Two equal hangers, turned end for end, carry the circuit board of a 16 g flapping aircraft under its boom. They also hold the rear roots of the wings. The datum is the boom's axis, midway along the board.

- Boom: 1.7 mm square, running through both hangers.
- Board: 20 × 26 × 0.5 mm, its top 13 mm below the axis, with 1.3 mm holes 10.5 mm ahead of and behind the datum.
- Wing roots: two rings, each 3.0 mm wide, with a 4.1 mm bore and a 5.3 mm outside. They rock side by side about the boom's axis at the datum, 50° at 30 Hz, and must not wander along it.
- The hangers themselves set the distance between the board's holes.
- Plugging in the battery pushes the board up with 15 N, 7.8 mm behind the datum and 2.5 mm to one side.
- 40 a year, as light as the load allows.

One piece has to be a bearing, a spacer and a bracket, with a square hole through it. Resin printing makes that in one go, and 40 a year would never repay a mould.

The 1.8 mm square bore slides on the boom and keeps the hanger upright. A 3.7 mm journal, 3.15 mm long, carries one ring with 0.4 mm of play on the diameter. Two hangers meet journal to journal. Their 4.8 mm flanges then shut in both rings with 0.3 mm to spare, and the same contact puts the two pegs 21 mm apart.

A sloping leg reaches from the collar to the board. The plug's push lies 2.5 mm off centre, so it bends the leg sideways with 38 N mm. At 2.6 mm wide, the section above the foot, 1.8 mm deep, sees 19 MPa from that. With fore-and-aft bending and compression it is up to 46 MPa if one leg takes it all, so the board should be held by its edges.

The foot is 3.8 × 4.0 mm, to give the glue an area, and ends at the board's edge. A 1.2 mm peg locates the board's hole.

The model, in FreeCAD:

```python
"""Board hanger. Two stand journal to journal, which spaces their pegs, and shut in the wing anchors between their flanges."""

import FreeCAD as App
import Part
from FreeCAD import Vector

WALL = 0.6
GLUE_GAP = 0.1
LEAD_IN = 0.1
BOOM_W = 1.7
BOOM_SEAT = BOOM_W + GLUE_GAP
JOURNAL_D, FLANGE_D = 3.7, 4.8  # on the hangers, for the anchors
ANCHOR_W = 3.0
BOARD_LENGTH = 26
BOARD_T = 0.5
BOARD_TOP = -13
HANGER_PITCH = 21
PEG_D = 1.2
HANGER_LENGTH, HANGER_LEG = 6.4, 1.6
HANGER_W, HANGER_FOOT = 2.6, (3.8, 4.0, 1.0)  # the cell's plug pushes and pulls beside the foot, which ends at the board's edge


def collar(start, end, wall=WALL):
    width = BOOM_SEAT + 2 * wall
    box = Part.makeBox(width, end - start, width, Vector(-width / 2, start, -width / 2))
    return box.makeFillet(wall, [e for e in box.Edges if e.BoundBox.YLength > (end - start) / 2])


def boom_bore(start, end):
    return Part.makeBox(BOOM_SEAT, end - start, BOOM_SEAT, Vector(-BOOM_SEAT / 2, start, -BOOM_SEAT / 2))


flange, foot = -ANCHOR_W - 1.5 * GLUE_GAP, -HANGER_PITCH / 2

journal = Part.makeCylinder(JOURNAL_D / 2, -flange, Vector(0, 0, 0), Vector(0, -1, 0))
journal = journal.makeChamfer(2 * LEAD_IN, [max(journal.Edges, key=lambda e: e.CenterOfMass.y)])
part = journal.fuse(Part.makeCylinder(FLANGE_D / 2, WALL, Vector(0, flange, 0), Vector(0, -1, 0)))
part = part.fuse(collar(-HANGER_LENGTH, flange)).removeSplitter()

# leg
corners = [
    (flange, -BOOM_SEAT / 2),
    (flange, -FLANGE_D / 2),
    (foot + HANGER_LEG / 2, BOARD_TOP),
    (foot - HANGER_LEG / 2, BOARD_TOP),
    (-HANGER_LENGTH, -BOOM_SEAT),
    (-HANGER_LENGTH, -BOOM_SEAT / 2),
]
points = [Vector(-HANGER_W / 2, y, z) for y, z in corners]
leg = Part.Face(Part.makePolygon(points + points[:1])).extrude(Vector(HANGER_W, 0, 0))
part = part.fuse(leg).removeSplitter()

part = part.fuse(Part.makeBox(*HANGER_FOOT, Vector(-HANGER_FOOT[0] / 2, -BOARD_LENGTH / 2, BOARD_TOP))).removeSplitter()

peg = Part.makeCylinder(PEG_D / 2, BOARD_T, Vector(0, foot, BOARD_TOP - BOARD_T))
peg = peg.makeChamfer(LEAD_IN, [min(peg.Edges, key=lambda e: e.CenterOfMass.z)])
part = part.fuse(peg).removeSplitter()

result = part.cut(boom_bore(-HANGER_LENGTH, 0)).removeSplitter()
Part.show(result)
```
